One quarter turn of a key must lock both cabinet doors of a tissue processor: this part, on the back of the right door's cam lock, drives one rod up and one down and also catches the left door. The lock ends in an 8 mm square, 1.9 mm high, that stands on a corner both open and locked, with an M5 thread; the rods are 4 mm thick with ends bent parallel to the lock's axis, run vertically 14.1 mm to either side of it, and must each move about 28 mm. The left door has a hook 52 to 53.5 mm from the axis, level with it and open at the top, whose slot is 4 mm wide from front to back and starts 1 mm in front of the square's shoulder; with the lock open, nothing may reach past the right door's edge, 49 mm from the axis, and 400 are needed a year.

One flat part can do all three jobs, because the rods' bent ends pass through the plane of the hook's slot. It is laser-cut from 2 mm galvanised sheet, needs no bend and no paint, and sits hidden behind the door.

The rod holes are 20 mm from the axis. Turning from 45 degrees on one side of level to 45 degrees on the other moves each rod 2 x 20 x sin 45° = 28.3 mm, and brings it back to 14.1 mm from the axis, so the rods stand upright in both end positions. The holes are 4.3 mm for free turning.

The tongue is set at 45 degrees to this arm. It points straight up when open and drops level into the hook when locked. At 60 mm long it reaches 6.5 mm past the hook's sheet, with 1 mm free in front and behind.

The square hole is 8.1 mm. The sheet is 0.1 mm thicker than the lock's square is high, so the M5 screw clamps the crank and not the square.

The model, in build123d:

```python
"""Lock crank, drawn halfway through its turn. The origin is on the lock's axis at the square's shoulder;
x points to the left door, y up and z to the back of the cabinet. AFT, LEFT and UP below are named for the cabinet's
own axes; here they only stand for x, y and z."""

from build123d import *

CUT = Mode.SUBTRACT
AFT = (1, 0, 0)
LEFT = (0, 1, 0)
UP = (0, 0, 1)


def grid(us, vs):
    return [(u, v) for u in us for v in vs]


def rect(u0, u1, v0, v1, r=0):
    return [(*p, r) if r else p for p in ((u0, v0), (u1, v0), (u1, v1), (u0, v1))]


THICK = 2
LOCK_ARM = 20
LOCK_TURN = 90
ROD_D = 4
TONGUE_L = 60


def outline(points):
    """A closed sketch. (u, v, r) rounds that corner; (u, v, um, vm) is reached by an arc through (um, vm)."""
    with BuildSketch() as sketch:
        with BuildLine():
            for p, q in zip(points[-1:] + points, points):
                ThreePointArc(p[:2], q[2:], q[:2]) if len(q) == 4 else Line(p[:2], q[:2])
        make_face()
        for u, v, r in (p for p in points if len(p) == 3):
            fillet(sketch.vertices().sort_by_distance((u, v, 0))[0], r)
    return sketch.sketch


def prism(axis, a, b, sketch, mode=Mode.ADD, on=Location(), taper=0):
    """Extrudes a sketch or outline from a to b. Its (u, v) are (y, z) along X, (x, z) along Y and (x, y) along Z."""
    plane, way = {"X": (Plane.YZ, AFT), "Y": (Plane.XZ, LEFT), "Z": (Plane.XY, UP)}[axis]
    start, end = on * Pos(Vector(way) * a), on * Pos(Vector(way) * b)
    sketch = outline(sketch) if isinstance(sketch, list) else sketch
    extrude(start * plane.location * sketch, abs(b - a), dir=(end.position - start.position).normalized(), taper=taper, mode=mode)


def block(x0, x1, y0, y1, z0, z1, mode=Mode.ADD):
    prism("Z", z0, z1, rect(x0, x1, y0, y1), mode)


def rounds(axis, a, b, d, centres=((0, 0),), mode=Mode.ADD, on=Location()):
    with BuildSketch() as sketch:
        with Locations(*centres):
            Circle(d / 2)
    prism(axis, a, b, sketch.sketch, mode, on)


def holes(axis, a, b, d, centres=((0, 0),), on=Location()):
    rounds(axis, a, b, d, centres, CUT, on)


with BuildPart() as part:
    prism("Z", 0, THICK, rect(-LOCK_ARM - 7, LOCK_ARM + 7, -9, 9, 8))
    prism("Z", 0, THICK, rect(-8, TONGUE_L, -8, 8, 7.5), on=Rot(0, 0, LOCK_TURN / 2))
    block(-4.05, 4.05, -4.05, 4.05, 0, THICK, CUT)
    holes("Z", 0, THICK, ROD_D + 0.3, grid((-LOCK_ARM, LOCK_ARM), [0]))

result = part.part
```
